Design the folding blade for the rotors that turn counter-clockwise, seen from above. Two blades make a rotor. It lifts 0.6 N in hover at about 8,700 rpm and 1.8 N at 15,000 rpm, and hover must cost as little power as possible.

Datum: the blade's pivot, x outward, z 0 at the middle of the hub's gap. The pivot is a 3 mm post, 5 mm from the rotor's axis. The gap is 2.2 high. The hub's stop block has corners 2.83 mm inboard of the pivot and 3.2 to either side; they must end the swing at about 94° each way. The blade straightens by spinning alone.

A corner of the aircraft's body comes within 63.5 mm of the rotor's axis. Each aircraft has four of these blades, so 200,000 a year.

A large disc saves hover power, so the tip goes out to 57.7 mm from the pivot, 62.7 from the rotor's axis, just inside the body's corner.

The blade is widest, about 14 mm in plan, at 24 mm from the pivot, and narrows to 4.6 at the tip. Pitch falls from about 23°, 17 mm from the pivot, to 13° at the tip, because the outer part moves faster. Thickness goes from 1.6 to 0.8 mm. The trailing edge stays 0.3 mm thick, with a full section ahead of it, so that the mould fills.

The root is an eye, 6.6 mm across and 2 thick, bored 3.2 to turn freely. At 15,000 rpm the 0.9 g blade pulls with 0.0009 × 0.030 × 1571² = 67 N. Over 6.8 mm² of net section that is 10 MPa, low for PA6-GF30. The gate is at the root, so the glass fibres lie along the pull.

A 5.2 mm wide neck meets the stop block at 94°.

The part in FreeCAD (millimetres):

```python
"""Blade CCW."""

import FreeCAD as App
import Part
from FreeCAD import Vector
import math

POST_D, POST_PLAY, ROOT_R, ROOT_T, NECK_W, NECK_L = 3, 0.2, 3.3, 2, 5.2, 4.2  # post and root
BLADE = [(3.6, 2.3, 0.1, -2.3, -0.1, 1.6), (6, 2.9, 0.4, -2.8, -0.5, 1.6), (8.5, 4.8, 1.1, -4.3, -2, 1.5), (12, 6.2, 1.5, -5.6, -3.4, 1.4), (17, 6.5, 1.4, -6.7, -4.2, 1.3),
         (24, 6.6, 1, -7.3, -4.3, 1.2), (32, 6.3, 0.5, -7.1, -4, 1.15), (40, 5.7, 0, -6.2, -3.5, 1.1), (47, 4.9, -0.4, -4.7, -3, 1), (53, 4.1, -0.8, -2.9, -2.5, 0.9), (57.7, 3.3, -1.1, -1.3, -2.2, 0.8)]
BLADE_CAMBER, BLADE_EDGE = 0.04, 0.3  # thickness of the trailing edge
AEROFOIL = [(0.03, 0.6), (0.12, 0.9), (0.32, 1), (0.6, 0.97), (0.85, 0.84), (0.95, 0.58)]  # shares of chord and thickness; its tail is full enough to fill


def camber_point(row, share, rise=0):
    """A point on a blade section's mean line, from the leading edge at 0 to the trailing edge at 1."""
    x, lead_y, lead_z, trail_y, trail_z, _ = row
    arch = 4 * share * (1 - share) * BLADE_CAMBER * max(lead_y - trail_y - NECK_W, 0) * 1.5
    return Vector(x, lead_y + share * (trail_y - lead_y), lead_z + share * (trail_z - lead_z) + arch + rise)


def blade_section(row):
    """From the trailing edge over the back, round the nose and along the face."""
    halves = [(share, full * row[5] / 2) for share, full in AEROFOIL] + [(1, BLADE_EDGE / 2)]
    stations = [(share, 1, half) for share, half in halves[::-1]] + [(0, 0, 0)] + [(share, -1, half) for share, half in halves]
    points = [camber_point(row, share, side * half) for share, side, half in stations]
    curve = Part.BSplineCurve()
    curve.interpolate(Points=points, Parameters=[1 - side * math.sqrt(share) for share, side, _ in stations])
    return Part.Wire([curve.toShape(), Part.LineSegment(points[-1], points[0]).toShape()])


def make_blade_ccw():
    root = Part.makeCylinder(ROOT_R, ROOT_T, Vector(0, 0, -ROOT_T / 2))
    neck = Part.makeBox(NECK_L, NECK_W, ROOT_T, Vector(0, -NECK_W / 2, -ROOT_T / 2))
    root = root.fuse(neck).removeSplitter()
    blade = Part.makeLoft([blade_section(row) for row in BLADE], True, False, False, 8)
    hole = Part.makeCylinder((POST_D + POST_PLAY) / 2, 2 * ROOT_T, Vector(0, 0, -ROOT_T))
    return root.fuse(blade).cut(hole)


result = make_blade_ccw()
Part.show(result)
```
